- Fixes the lower pivot of a camera lift's link to a sewer crawler, and keeps the link on.
- Datum: the outer face of a 5 mm side plate with a 6.1 mm hole.
- Inward of the plate: an aluminium base with an M6 thread 10.5 mm long, which opens into a tunnel with a cable in it.
- Outward: a sleeve, bore 6.1 mm and 9.2 mm long, with a foot 17.5 mm in diameter, to be clamped on the plate. The link's bush, 10 × 14 mm, turns on the sleeve and must not slide off.
- The link pulls with up to 400 N, 6 mm out from the plate.
- The crawler's tyres begin 26.5 mm out.
- Sewage; assembled with a plain screwdriver. 300 a year, two per crawler.

A standard M6 head barely covers the sleeve, and the link's bush would walk off over it. I therefore turn a screw with a flat head 15 mm in diameter and 3 mm high, which overlaps the 14 mm bush. Stainless 303 turns well and suits the wet.

The shank is 9.2 mm long above the plate, the sleeve's length, so tightening clamps the sleeve and leaves the link free. Below the plate's face it runs 14 mm: 5 through the plate and 9 in the base. That uses nearly all the thread and stops 1.5 mm short of the cable's tunnel.

The sleeve's foot takes the link's pull by friction, as its bore has play on the screw. To keep it from tipping, 400 × 6 / 8.75 = 274 N would do; to keep it from sliding, at a friction of 0.15, the screw must clamp it with 400 / 0.15 = 2670 N, or 133 MPa in the thread. Stainless 303 yields above 200 MPa, and about 3.2 N m on the screwdriver gives that force. The head has a 1.5 mm slot right across, easy to clear of grit, and a 0.6 mm bevel.

The part in build123d (millimetres):

```python
"""Link screw. z = 0 is the outer face of the lift plate."""

from build123d import *

SPINE_HALF = 14.5
LIFT_PLATE_T = 5
LINK_T = 5
LINK_X = 23
PIVOT_HEAD, PIVOT_SLOT, PIVOT_THREAD_L, PIVOT_PLAY = (15, 3), (1.5, 1.5), 14, 0.2
LINK_BUSH = (10, 14, 6)
LINK_BUSH_OUT = (LINK_BUSH[2] - LINK_T) / 2  # so much of the bush stands out on each side of the link
NECK_HALF = SPINE_HALF + LIFT_PLATE_T
ON_TOP = (Align.CENTER, Align.CENTER, Align.MAX)


def section(*corners):
    """Half section of a turned piece, as (diameter, z); a third number chamfers that corner."""
    with BuildSketch(Plane.XZ) as sketch:
        Polygon(*[(c[0] / 2, c[1]) for c in corners], align=None)
        for c in corners:
            if len(c) > 2:
                chamfer(sketch.vertices().sort_by_distance((c[0] / 2, c[1], 0))[0], c[2])
    return sketch.sketch


def driver_slot(z, slot, length):
    with Locations((0, 0, z)):
        Box(length + 2, *slot, align=ON_TOP, mode=Mode.SUBTRACT)


SLEEVE_L = LINK_X + LINK_T + LINK_BUSH_OUT + PIVOT_PLAY - NECK_HALF

top = SLEEVE_L + PIVOT_HEAD[1]
with BuildPart() as screw:
    revolve(section((0, -PIVOT_THREAD_L), (6, -PIVOT_THREAD_L, 0.7), (6, SLEEVE_L), (PIVOT_HEAD[0], SLEEVE_L), (PIVOT_HEAD[0], top, 0.6), (0, top)), Axis.Z)
    driver_slot(top, PIVOT_SLOT, PIVOT_HEAD[0])

result = screw.part
```
